- Upper housing of a robot hand: carries two turning fingers and a fixed thumb.
- Datum: gear plate's face z = 0, hand axis; up is positive.
- Turning fingers at (±33, −19.05): two 35 × 44 × 5 bearings each, with a 13.5 mm spacer between, from z = 0.
- Thumb at (0, 38.1): a fixed 35 mm stem up to z = 23.5.
- Over each stem: a 40.6 mm disc with a 39 × 1 O-ring, from z = 23.8.
- Pivot motor on the plate: 20 mm across, 29 mm tall, at (11.7, 7.3).
- Two idlers under the plate, each in mesh with a turning finger's gear: at (±8, −6.44), shafts up through the plate to z = 4.2, in bosses 7.6 mm across.
- Plate: M3 at (0, −15.5), (±25, 14) and radius 38.7 (8°, 52°, and each +120° and +240°); 3 mm dowels at (±31, 8).
- Lower body: seam at z = 3, wall 3 mm, outline of R27 lobes round the stems joined by R120 hollows.
- Nothing above z = 33.
- Upper bearing load 250 N. 60 a year.

Each turning finger's gear meshes with an idler under the plate, which the dowels place, so all three seats and the dowel holes are bored from below in one set-up. That points to milling from solid 6061-T6.

Each turning finger gets one straight 43.98 mm bore, 23.5 mm deep, for both bearings. It ends at a shoulder where the hole narrows to 41 mm, which is also the sealing bore for the disc's ring. The lobe leaves 5 mm of wall outside the upper bearing, where 250 N is no strain, and about 2 mm at the rim beside the lower one. The thumb's stem sits in a 35.03 mm bore.

Between the bores a pocket holds the motor. Its walls thin to 1.5 mm round the bearings, which leaves the motor about 0.4 mm. The roof is at z = 29.5, half a millimetre over the motor and 2.5 mm thick. Bosses stay in the pockets for the M3 threads.

A 3 mm rim enters the lower body. The top has a 5.5 mm bevel and a conical scoop in each side.

The part in FreeCAD (millimetres):

```python
"""Palm. The gear plate's face, z = 0 in the brief, lies at z = -48 here."""

from math import cos, radians, sin, sqrt, tan
import FreeCAD as App
import Part
from FreeCAD import Vector

SPACING = 66
BASE_R = SPACING / sqrt(3)
BASES = {"A": (-SPACING / 2, -BASE_R / 2), "B": (0, BASE_R), "C": (SPACING / 2, -BASE_R / 2)}
LEAD = 0.3  # lead-in chamfer
SLIP = 0.03  # on the diameter of the thumb's bore
PRESS = 0.02  # off the diameter of a dowel's hole
OUTPUT_FIT = 0.02
POINT = 118  # of a drill
PITCH = {1.6: 0.35, 2: 0.4, 2.5: 0.45, 3: 0.5, 4: 0.7, 6: 1}
PIVOT_BEARING = (35, 44, 5)
STEM_TOP = -24.5
STEM_DOWEL_D = 3
LIP_D = 41
PLATE_TOP = -48
PLATE_DOWELS = [(-31, 8), (31, 8)]
LOBE_R, SIDE_R = 27, 120
PALM_Z = -16
BODY_SEAM = -45
BEVEL, SCOOP_R, SCOOP = 5.5, 43, 3
SIDE_CENTRE = BASE_R / 2 + sqrt((LOBE_R + SIDE_R) ** 2 - (SPACING / 2) ** 2)
SIDE = SIDE_CENTRE - SIDE_R  # from the hand's axis to the middle of a side
SIDE_ANGLES = (30, 150, 270)
WALL = 3
MILL_R = 4.1
PALM_ROOF, PALM_INSET, PALM_ROOM, BOSS_WALL, POST_BOSS = -18.5, 8, 26, 1.5, 4
POSTS = [(0, -15.5), (-25, 14), (25, 14)]
TIE = (35.8, 14.6)
TIES, PLATE_SCREWS = [
    [
        (
            TIE[0] * cos(radians(a)) - side * TIE[1] * sin(radians(a)),
            TIE[0] * sin(radians(a)) + side * TIE[1] * cos(radians(a)),
        )
        for a in SIDE_ANGLES
    ]
    for side in (1, -1)
]
X = Vector(1, 0, 0)
Z = Vector(0, 0, 1)


def circle_of(pcd, angles):
    return [(pcd / 2 * cos(radians(a)), pcd / 2 * sin(radians(a))) for a in angles]


def on_level(z, spots=((0, 0),)):
    return [Vector(x, y, z) for x, y in spots]


def sink(points, out, steps):
    """A round feature of (diameter, depth) corners at each point of a face that looks toward out."""
    corners = [(0, steps[0][1]), *steps] + ([(0, steps[-1][1])] if steps[-1][0] else [])
    profile = [Vector(d / 2, 0, -depth) for d, depth in corners]
    tool = Part.Face(Part.makePolygon(profile + profile[:1])).revolve(Vector(0, 0, 0), Z, 360)
    return [tool.transformed(App.Placement(p, App.Rotation(Z, out)).toMatrix()) for p in points]


def drill_point(d):
    return d / 2 / tan(radians(POINT / 2))


def bored(points, out, d, depth, lead=0.0):
    """A hole with a flat floor, or one that runs through."""
    return sink(points, out, [(d + 2 * lead, 0), (d, lead), (d, depth)] if lead else [(d, 0), (d, depth)])


def drilled(points, out, d, depth):
    return sink(points, out, [(d, 0), (d, depth), (0, depth + drill_point(d))])


def tapped(points, out, m, depth):
    """A blind thread; the core hole runs two pitches deeper."""
    core, end = m - PITCH[m], depth + 2 * PITCH[m]
    return sink(points, out, [(m, 0), (m, depth), (core, depth), (core, end), (0, end + drill_point(core))])


def turned(p, angle):
    return App.Rotation(Z, angle).multVec(p)


def disc(spot, radius):
    return Part.Face(Part.Wire(Part.makeCircle(radius, Vector(spot[0], spot[1], 0))))


def prism(face, bottom, top):
    return face.translated(Z * bottom).extrude(Z * (top - bottom))


def edges_at(shape, z):
    return [e for e in shape.Edges if abs(e.BoundBox.ZMin - z) < 1e-3 and abs(e.BoundBox.ZMax - z) < 1e-3]


def body_outline(inset=0.0):
    """Three round lobes joined by hollow sides."""
    share = LOBE_R / (LOBE_R + SIDE_R)
    lobe, centre = Vector(*BASES["C"], 0), Vector(0, -SIDE_CENTRE, 0)
    right = lobe + (centre - lobe) * (share - inset / (LOBE_R + SIDE_R))
    left = Vector(-right.x, right.y, 0)
    edges = []
    for turn in (0, 120, 240):
        side = [turned(p, turn) for p in (left, Vector(0, inset - SIDE, 0), right)]
        tip = turned(X * (BASE_R + LOBE_R - inset), turn - 30)
        edges.append(Part.Arc(*side).toShape())
        edges.append(Part.Arc(side[2], tip, turned(left, turn + 120)).toShape())
    return Part.Face(Part.Wire(edges))


def palm_room(front):
    """The pocket for the pivot motor between the three bores, or the one in front of it."""
    bosses = [(BASES[name], PIVOT_BEARING[1] / 2 + BOSS_WALL) for name in ("A", "C")]
    bosses.append((BASES["B"], LIP_D / 2 + BOSS_WALL))
    bosses += [(spot, POST_BOSS) for spot in TIES + PLATE_SCREWS + POSTS]
    # where the mill's centre can go; its radius then gives the pocket with rounded corners
    room = body_outline(PALM_INSET + MILL_R).cut([disc(spot, r + MILL_R) for spot, r in bosses])
    if not front:
        room = room.common(disc((0, 0), PALM_ROOM - MILL_R))
    pick = min if front else max
    return pick(room.Faces, key=lambda f: f.CenterOfMass.y).makeOffset2D(MILL_R)


bore = PIVOT_BEARING[1] - OUTPUT_FIT

palm = prism(body_outline(), BODY_SEAM, PALM_Z)
palm = palm.makeChamfer(BEVEL, edges_at(palm, PALM_Z))
rim = SCOOP_R + BEVEL
scoops = on_level(PALM_Z, circle_of(2 * (SIDE + SCOOP_R - SCOOP), SIDE_ANGLES))
palm = palm.cut([Part.makeCone(rim, rim - 2 * BEVEL, 2 * BEVEL, p, -Z) for p in scoops])

foot = prism(body_outline(WALL + 0.05), PLATE_TOP, BODY_SEAM)
foot = foot.makeChamfer(LEAD, edges_at(foot, PLATE_TOP))
palm = palm.fuse(foot).removeSplitter()

for front in (False, True):
    palm = palm.cut(prism(palm_room(front), PLATE_TOP, PALM_ROOF))
palm = palm.cut(bored(on_level(PALM_Z, BASES.values()), Z, LIP_D, PALM_Z - STEM_TOP, LEAD))
palm = palm.cut(bored(on_level(PLATE_TOP, [BASES["A"], BASES["C"]]), -Z, bore, STEM_TOP - PLATE_TOP, LEAD))
palm = palm.cut(bored(on_level(STEM_TOP, [BASES["B"]]), Z, PIVOT_BEARING[0] + SLIP, STEM_TOP - PLATE_TOP, LEAD))
palm = palm.cut(tapped(on_level(PLATE_TOP, POSTS), -Z, 3, 5))
palm = palm.cut(tapped(on_level(PLATE_TOP, PLATE_SCREWS + TIES), -Z, 3, 9.5))
palm = palm.cut(drilled(on_level(PLATE_TOP, PLATE_DOWELS), -Z, STEM_DOWEL_D - PRESS, 6.5))

result = palm.removeSplitter()
Part.show(result)
```
